Joins a pinion to a motor's plain shaft end. Datum: the motor's flange face, measured forward.
- Shaft: 24.000 to 24.015 mm, no keyway, ends at 50 mm.
- A clamping set with a 30 mm bore sits from 8.5 to 29 mm and squeezes this part onto the shaft. Its six M6 hexagon heads, on a 44 mm circle, reach to 32.5 mm and need a spanner from the side.
- Pinion: teeth start at 71 mm; its plain shank fills the space from there back to the shaft's end and is held by interference.
- 84 Nm, reversing; 900 N radial at 79.5 mm.
- Must slide off by hand once unclamped and leave the shaft unmarked.
- Runs in gearbox oil at up to 5,000 rpm.
- 2,000 a year.

One end has to give and the other must not. Under the clamp the sleeve is 30 mm outside and 24.02 mm inside, a 3 mm wall. It slides over the largest shaft with 0.005 mm to spare and closes by about 0.02 mm at most when squeezed. At the pinion end the wall grows, to 43.5 mm outside and then 36.5 at the nose, so the shrunk-in shank meets a stiff hub.

I turn it from quenched and tempered 42CrMo4 and grind the bore and sleeve, because both fits live on hundredths.

A 31 mm neck from 34.5 to 42 mm keeps the thick part away from the clamp screws and leaves 9.5 mm in front of their heads for a spanner. Just behind the neck the section is 30 mm outside and about 24 inside. At the clamp's front edge the pinion's 900 N acts on a 50.5 mm lever and bends it at about 45,000 / 1,565 = 29 MPa.

The part in build123d (millimetres):

```python
"""Adapter. As the shrink disc holds it; slack, its bore is straight. z = 0 is its rear face, 8.5 mm in front of the motor's flange face, and z points to the pinion."""

import math
from build123d import *

LEAD_IN = 0.5
END_D = 24
RING_X = 8.5
RING_L = 20.5
SLEEVE_D = 30
SLEEVE_PLAY, SLEEVE_GRIP = 0.02, 0.02  # slack and tight: at 7 N m the screws draw the greased, slit cone into the ring, which shrinks the sleeve onto the shaft for 300 N m
NECK_D, NECK_X, BARREL_D, BARREL_X, NOSE_D, NOSE_X, ADAPTER_END_X = 31, 34.5, 43.5, 42, 36.5, 62.5, 71
ADAPTER_BORE = END_D + SLEEVE_PLAY
SHRUNK_BORE = END_D - SLEEVE_GRIP


def chamfered(corners):
    """The points of an outline whose corners are (r, z) or (r, z, chamfer)."""
    points = []
    for k, (r, z, *size) in enumerate(corners):
        if not size:
            points.append((r, z))
            continue
        for other in (corners[k - 1], corners[(k + 1) % len(corners)]):
            share = size[0] / math.hypot(other[0] - r, other[1] - z)
            points.append((r + (other[0] - r) * share, z + (other[1] - z) * share))
    return points


def outline(corners, plane=Plane.XY):
    """A sketch whose corners are (x, y) or (x, y, radius)."""
    with BuildSketch(plane) as sketch:
        Polygon(*[c[:2] for c in corners], align=None)
        for radius in {c[2] for c in corners if len(c) > 2}:
            wanted = [c[:2] for c in corners if c[2:] == (radius,)]
            fillet([v for v in sketch.vertices() if any(math.dist((v.X, v.Y), w) < 1e-4 for w in wanted)], radius)
    return sketch.sketch


def turned(corners):
    """The half section of a turned piece."""
    return outline(chamfered(corners), Plane.XZ)


ADAPTER_L = ADAPTER_END_X - RING_X
ADAPTER = [(SHRUNK_BORE / 2, 0, LEAD_IN), (SLEEVE_D / 2, 0, LEAD_IN), (SLEEVE_D / 2, NECK_X - RING_X), (NECK_D / 2, NECK_X - RING_X), (NECK_D / 2, BARREL_X - RING_X), (BARREL_D / 2, BARREL_X - RING_X, 1),
           (BARREL_D / 2, NOSE_X - RING_X, 1.5), (NOSE_D / 2, NOSE_X - RING_X), (NOSE_D / 2, ADAPTER_L, 1), (ADAPTER_BORE / 2, ADAPTER_L, LEAD_IN), (ADAPTER_BORE / 2, NECK_X - RING_X), (SHRUNK_BORE / 2, RING_L)]
corners = ADAPTER

with BuildPart() as piece:
    revolve(turned(corners), Axis.Z)

result = piece.part
```
